Between the base and the upper body of a serving robot sits this tapering cover, over a computer and a control board. A lidar scans below it, between z 240 and 258, and nothing may stand in that gap at the front. Heights are from the floor, radii from the upright centre line, y rearward. It can be held only by a steel plate of 158 mm radius with its top at z 437, which has four M4 threads at 149 mm. On that plate also stand a round foot of 141 mm radius and a camera, 120 mm wide, from y −140 to −116. A collar on top is screwed from below at 164 mm radius. At the bottom, a guard's rim of 237 mm radius lies at z 262 to 264 and should be covered. Staff reach a 25 mm push switch at the rear, at y 180 and z 358. A lift-off cover, 82 × 86 mm and held by magnets, lies on the skin there and keeps splashes out. We build 2,000 a year, for a room with splashes.

Since the lidar's gap must stay free of pillars, the cone hangs from its top. A 3 mm flange lies on the steel plate under four M4 screws, and the foot ends free at z 258.

The skin is 3 mm ABS. It widens from about 174 mm radius at the top to 242 at the foot, where it passes the guard's rim with 1 mm to spare. This taper is also the mould's draft, so the core pulls straight down. Only the switch opening, about 64 × 68 mm, needs a slide. It lets a finger in to the recessed switch, and the lift-off cover laps its edge by about 8 mm all round.

The flange's bore of 143 mm radius clears the upper body's foot by 2 mm, and a notch 124 mm wide lets the camera through. The collar's screws pass four 3.4 mm holes outside the plate's edge. The corner under the flange is rounded to 1.5 mm, because the whole cover hangs on it.

CAD program (CadQuery, mm):

```python
"""Cone."""

import math
import cadquery as cq

WALL = 3
ROOT_R = WALL / 2
FAR = 400  # reaches beyond the body
CONE_FOOT_Z, COLLAR_Z = 258, 440
CONE = ((159, 500), -82, ((285, -15), (6000, -1), (280, 19)))
HATCH_Z, HATCH = 358, (82, 86, 34)


def polar(r, angle):
    """x, y at an angle from straight ahead."""
    return r * math.sin(math.radians(angle)), -r * math.cos(math.radians(angle))


CLEAR = {2: 2.4, 3: 3.4, 4: 4.5, 5: 5.5, 6: 6.6, 8: 9}
WAIST_TOP = COLLAR_Z - WALL
DEPTH_CAMERA = (120, 24, 28)
DEPTH_Y = -128
CONE_BORE_R = 143
CONE_SCREWS = [polar(149, angle) for angle in (-150, -70, 70, 150)]
COLLAR_SCREW_R, COLLAR_ANGLES = 164, (-135, -55, 55, 135)


def level(z):
    return cq.Workplane("XY", origin=(0, 0, z))


def block(z):
    return level(z[0]).box(2 * FAR, 2 * FAR, z[1] - z[0], centered=(True, True, False))


def rounded(width, height, corner):
    return cq.Sketch().rect(width, height).vertices().fillet(corner)


def cone(inset=0):
    """The solid that a chain of tangent arcs (radius, z), moved to its right, sweeps about the upright axis."""
    start, heading, bends = CONE
    right = polar(inset, heading)
    at = top = (start[0] + right[0], start[1] + right[1])
    outline = cq.Workplane("YZ").moveTo(*top)
    for size, turn in bends:
        r = math.copysign(size, turn) - inset
        right = polar(r, heading)
        centre = (at[0] + right[0], at[1] + right[1])
        points = []
        for part in (0.5, 1):
            right = polar(r, heading - turn * part)
            points.append((centre[0] - right[0], centre[1] - right[1]))
        outline = outline.threePointArc(*points)
        at, heading = points[-1], heading - turn
    return (
        outline.lineTo(0, at[1])
        .lineTo(0, top[1])
        .close()
        .revolve(360, (0, 0, 0), (0, 1, 0))
        .rotate((0, 0, 0), (0, 0, 1), 75)
    )


def hatch_opening(grow=0):
    """A rounded rectangle (width, height, corner) drawn out to the back."""
    grow -= 9
    plane = cq.Plane(origin=(0, 170, HATCH_Z), xDir=(-1, 0, 0), normal=(0, 1, 0))
    return (
        cq.Workplane(plane)
        .placeSketch(rounded(HATCH[0] + 2 * grow, HATCH[1] + 2 * grow, HATCH[2] + grow))
        .extrude(100, taper=-1)
    )


shell = (
    cone()
    .intersect(block(z=(CONE_FOOT_Z, COLLAR_Z)))
    .cut(cone(WALL).intersect(block(z=(0, WAIST_TOP))))
)
shell = (
    shell.edges("%CIRCLE")
    .filter(lambda edge: abs(edge.Center().z - WAIST_TOP) < 0.01)
    .fillet(ROOT_R)
)

# top flange
camera = rounded(DEPTH_CAMERA[0] + 4, DEPTH_CAMERA[1] + 24, 3)
collar_screws = [polar(COLLAR_SCREW_R, angle) for angle in COLLAR_ANGLES]
shell = (
    shell.cut(level(WAIST_TOP).circle(CONE_BORE_R).extrude(WALL))
    .cut(level(WAIST_TOP).center(0, DEPTH_Y + 10).placeSketch(camera).extrude(WALL))
    .cut(level(WAIST_TOP).pushPoints(CONE_SCREWS).circle(CLEAR[4] / 2).extrude(WALL))
    .cut(level(WAIST_TOP).pushPoints(collar_screws).circle(CLEAR[3] / 2).extrude(WALL))
)

result = shell.cut(hatch_opening())
```
